- End piece of a capillary holder: joins a thin steel tube to the hose that brings oil, air or medium.
- Tube: 4.0 outside, 2.0 inside. Its rear end is the datum.
- Hose: a bought M5 screw fitting with a 4 mm thread and a sealing ring under its shoulder. The shoulder is 6.4 across and 4 long; behind it comes a grip 10 across.
- Pressure: up to 5,000 hPa; also suction.
- The holder is lifted out of its clamp and handled daily. Hoses and a thin lead lie alongside the tube, and mustn't catch.
- Every added gram hangs on a delicate arm.
- Saline, alcohol.
- 500 a year, two in each station.

Pressure pushes the fitting off with 0.5 MPa x 20 mm² = 10 N. A bonded socket holds that easily: 8 mm of tube gives 100 mm² and a shear of 0.1 MPa. So I use no thread on the thin tube. The socket is bored to 4.1, which leaves 0.05 mm all round for adhesive.

The piece is turned from 316L stainless, 16 mm long. It grows from 5.4 to 8 mm across over a 9.6 mm taper, so there is little weight, and little at the front on which a hose or lead could catch. Left square, the back edge would stand 0.8 mm over the fitting's shoulder and catch them. Its 0.5 mm chamfer leaves a step of 0.3 mm, and a flat 7 mm across for the 6.4 mm shoulder. The front edge, which would stand 0.7 mm over the tube, has a chamfer of 0.4 mm, which leaves a step of 0.3 mm there as well. The fitting's own 10 mm grip can still catch a lead. 303 would turn faster than 316L, but it is rich in sulphides, at which saline starts pits.

At the back, an M5 thread 5.5 deep takes the fitting's 4 mm with room to spare. The wall around it is 1.5 mm, or 1 mm at the end of the chamfer, and its flat end is the face for the sealing ring. Between the tube's end and the thread, 2.5 mm stay free, so surplus adhesive doesn't reach the thread. Nothing in the bore stops the tube there, so it is marked 8 mm from its end and pushed in up to the mark.

CAD program (build123d, mm):

```python
"""Rear cone, stainless steel 316L. z counts from the capillary's tip toward the hose; the tube's rear end lies at z = 176."""

from build123d import *

SHANK_D = 4
CONE_Z = (168, 184)
FITTING_TAP = 5.5
CONE_EDGES = (0.4, 0.5)  # chamfers at front and back, so that hoses and leads don't catch


def outline(points):
    """A face through corners (x, y); (x, y, r) is a rounded corner."""
    face = Face(Wire.make_polygon([p[:2] for p in points]))
    for x, y, r in (p for p in points if len(p) > 2 and p[2]):
        face = face.fillet_2d(r, [face.vertices().sort_by_distance((x, y, 0))[0]])
    return face if face.normal_at().Z > 0 else -face


def spun(profile):
    """A solid of revolution about z through (r, z); (r, z, radius) rounds that corner."""
    return Solid.revolve(Plane.XZ * outline(profile), 360, Axis.Z)


(a, b), (front, back), socket = CONE_Z, CONE_EDGES, SHANK_D / 2 + 0.05
with BuildPart() as cone:
    add(spun([(socket, a), (2.7 - front, a), (2.7, a + front), (4, b - 6), (4, b - back), (4 - back, b), (2.5, b), (2.5, b - FITTING_TAP), (socket, b - FITTING_TAP)]))

result = cone.part
```
